- Closes the underside of a cabinet bay that holds electrical gear, against dust, fingers and dropped screws.
- Opening between welded 40 mm steel tubes: 350 mm wide (x) by 1,220 mm deep (y). The tubes' corners have a 3 mm radius, and their undersides are level.
- Levelling feet: an M16 stud rises through the floor's level at each of the two outer corners, 13 mm in from both tube faces.
- Foot plates lie against the tubes' undersides at these corners.
- Nothing stands on it. The gear hangs on a wall of the bay.
- Dry workshop. Never removed.
- 20 a year.

With nothing to carry, this can be the thinnest sheet that welds without trouble, so I take 0.91 mm DC01, laser cut and left flat. It weighs about 3 kg. Folded edges would only add a bending step, because the tubes already hold the long sides straight.

It is 349 x 1,218 mm, with the two corners that have no notch cut off at 4 mm, and is stitch welded to the tubes along its long sides. At the opening's full 350 x 1,220 mm it would have no clearance at all, and a welded frame can come out a millimetre or two small, so the sheet might not go in; square corners would also meet the weld seams between the tubes. This size leaves 1 mm to spare across and 2 mm along; in a frame that comes out tighter, an edge is ground back until the sheet goes in, because a smaller sheet would leave the welds in all the other frames a wider gap. It goes in 4 mm above the tubes' undersides. Their corners are round up to 3 mm, so at 4 mm the edge faces flat metal and the weld has only the clearance to fill, about 0.5 mm a side.

The foot studs reach 21 mm from each tube face (13 plus 8). A square notch of 26 mm in each outer corner clears them by 5 mm even with the sheet hard against the tubes, and a foot can be screwed up or down without touching the sheet.

The model, in CadQuery:

```python
"""Left floor."""

import cadquery as cq


def pm(half, middle=0):
    return (middle - half, middle + half)


T09 = 0.91
WIDTH = 1800
DEPTH = 1300
TUBE = 40
BED_X = -110
TUNNEL = 720
INNER_X = WIDTH / 2 - TUBE
INNER_DEPTH = DEPTH - 2 * TUBE
TUNNEL_XS = pm(TUNNEL / 2 + TUBE / 2, BED_X)
LEFT_BAY = TUNNEL_XS[0] - TUBE / 2 + INNER_X
FOOT_NOTCH = 26
ROOM_X, ROOM_Y = 1, 2  # to spare in the welded frame
SEAM_CUT = 4  # off the corners that would meet the tubes' weld seams
w = LEFT_BAY - ROOM_X
length = INNER_DEPTH - ROOM_Y
side = -1

result = (
    cq.Workplane("XY")
    .rect(w, length)
    .extrude(T09)
    .pushPoints([(side * w / 2, y) for y in pm(length / 2)])
    .rect(2 * FOOT_NOTCH, 2 * FOOT_NOTCH)
    .cutThruAll()
    .edges("|Z")
    .edges(">X")
    .chamfer(SEAM_CUT)
)
```
